Sixteen of these go into each truck wheel bearing, and we build 100,000 bearings a year, so plan for 1.6 million.

The roller runs between two straight, hardened raceways that meet in an apex, with 4° between them. Measure from that apex along the roller's axis. A retaining rib lies square to the axis at 282.5 mm; stay a few tenths clear of it. At the far end a guiding rib takes the end push. The roller should touch it at 307.9 mm, 8.75 mm off the axis, where its face slopes 1.73° from square. The inner raceway stops 1.05 mm short of that rib.

The heaviest roller carries 9.2 kN in normal running, with the raceways tilted by 3 minutes of arc, and 68 kN at worst, when the bearing takes its full static load of 260 kN. The end push is 7% of the roller's own load. It runs in grease, up to 120 °C.

The raceways set the taper: 2° a side, which at 307.8 mm from the apex gives 21.5 mm at the large end. A length of 25 mm leaves 0.3 mm to the retaining rib.

To touch the sloping rib at 8.75 mm off the axis, the large end is a sphere of 8.75/sin 1.73° = 290 mm radius. The 1.2 mm corners bridge the gap where the raceway stops.

Tilt would load the ends, so only the middle 13 mm of flank is straight. It has dropped 0.038 mm where the corners begin. Tilt uses 0.010 mm of that, and the contact closes at most about 0.018 mm at 9.2 kN.

For 1.6 million a year I cold head 100Cr6 wire; the taper lets the blank leave the die. Heading also leaves a 10.4 mm recess in the large end, well inside the contact circle, which keeps the grinding wheel off the dead centre. The roller is hardened to 61 HRC and ground on its flank and large end.

The model, in CadQuery:

```python
"""Roller."""

from math import radians, tan
import cadquery as cq

ROLLER_D = 21.5  # at the large end
ROLLER_LENGTH = 25
ROLLER_TAPER = 2  # a side
CROWN_LENGTH = 6  # the flank curves away at both ends, so that they take no edge load on either raceway
CROWN_DROP = 0.06  # at the end faces
ROLLER_CORNER_R = 1.2
END_SPHERE_R = 290
RECESS_D = 10.4
RECESS_FLOOR_D = 9.4
RECESS_DEPTH = 0.6
LARGE_END = ROLLER_D / 2 / tan(radians(ROLLER_TAPER))  # from the apex
SMALL_END = LARGE_END - ROLLER_LENGTH
SPHERE_Z = ROLLER_LENGTH - (END_SPHERE_R**2 - ROLLER_D**2 / 4) ** 0.5  # its centre, on the roller's axis


def flank(z):
    """A point of the crowned flank, z from the roller's small end."""
    crowned = max(CROWN_LENGTH - min(z, ROLLER_LENGTH - z), 0) / CROWN_LENGTH
    return (SMALL_END + z) * tan(radians(ROLLER_TAPER)) - CROWN_DROP * crowned**2, z


small, large = flank(0), flank(ROLLER_LENGTH)
lip = (RECESS_D / 2, SPHERE_Z + (END_SPHERE_R**2 - RECESS_D**2 / 4) ** 0.5)
floor = ROLLER_LENGTH - RECESS_DEPTH

outline = (
    cq.Workplane("XY")
    .moveTo(*lip)
    .lineTo(RECESS_FLOOR_D / 2, floor)
    .lineTo(0, floor)
    .lineTo(0, 0)
    .lineTo(*small)
    .threePointArc(flank(CROWN_LENGTH / 2), flank(CROWN_LENGTH))
    .lineTo(*flank(ROLLER_LENGTH - CROWN_LENGTH))
    .threePointArc(flank(ROLLER_LENGTH - CROWN_LENGTH / 2), large)
    .radiusArc(lip, -END_SPHERE_R)
    .close()
)
section = (
    cq.Sketch()
    .face(outline.val())
    .vertices(
        cq.selectors.NearestToPointSelector((*small, 0))
        + cq.selectors.NearestToPointSelector((*large, 0))
    )
    .fillet(ROLLER_CORNER_R)
    .reset()
)
roller = cq.Workplane("XZ").placeSketch(section).revolve(360, (0, 0, 0), (0, 1, 0))

result = roller
```
